- It clamps the piston of an air cylinder to its rod, and works inside a hollow plastic cushion boss.
- Datum: the piston face on which it bears, with an 8.2 mm hole.
- Rod stud: M8 x 1, standing 10.4 mm out of that face.
- Boss: its collar lies on the same face, 10.6 mm bore and 1.5 mm thick. The nut must keep the collar from coming off without clamping it. Beyond the collar the boss has a 12.15 mm bore and reaches 26 mm from the face; the nut must stay within it.
- Tightened from the open end with an 8 mm hexagon key to 7 N m, and locked with adhesive.
- The piston pulls on it with up to 830 N, on every return stroke.
- Inside the cylinder: dry air, some grease.
- One per cylinder, 20,000 a year.

No spanner fits between a stud of 8 mm and a bore of 12.15 mm, so the nut is a sleeve driven from its end. It is cold-formed in C10C with step and socket, then pierced, tapped and zinc plated; it sits in dry air and needs no stainless steel.

The first 1.6 mm is 10.5 mm across and passes through the collar. Then it widens to 11.95 mm. The 1.5 mm collar has 0.1 mm of play under that shoulder, so the clamp force goes through metal only and the plastic can't relax it.

7 N m gives about 7 / (0.18 × 0.008) = 4.9 kN, nearly six times the piston's pull. On the 30 mm² of bearing face that is 160 MPa.

Of the 16 mm length, 11.5 mm is thread, and the stud ends 1.1 mm before the socket. The socket is 8.1 mm across flats and 4.5 mm deep, with 1.3 mm of wall at its corners.

CAD program (CadQuery, mm):

```python
"""Piston nut."""

import math

import cadquery as cq

rod_d, rod_play = 12, 0.05
journal_d = 10.5
stud_m = 8
boss_play = 0.1
boss_collar = 1.5
piston_nut_length, piston_nut_af, piston_nut_socket = 16, 8.1, 4.5               # ISO 2936: 8 key
collar_room = boss_collar + boss_play


def half_section(points):
    """The half section of a round piece, from (diameter, z) corners."""
    return cq.Workplane("XZ").polyline([(d / 2, z) for d, z in points]).close()


def piston_nut_outline():
    """z = 0 on the face that bears on the piston; its step shuts in the boss's collar."""
    outer = rod_d - rod_play
    return [(journal_d - 0.2, 0), (journal_d, 0.1), (journal_d, collar_room), (outer - 0.4, collar_room), (outer, collar_room + 0.3), (outer, piston_nut_length - 0.3), (outer - 0.6, piston_nut_length)]


socket = (
    cq.Workplane("XY", origin=(0, 0, piston_nut_length))
    .polygon(6, piston_nut_af / math.cos(math.pi / 6))
    .extrude(-piston_nut_socket)
)

nut = (
    half_section([(stud_m, 0), *piston_nut_outline(), (stud_m, piston_nut_length)])
    .revolve(360, (0, 0, 0), (0, 1, 0))
    .cut(socket)
)

result = nut
```
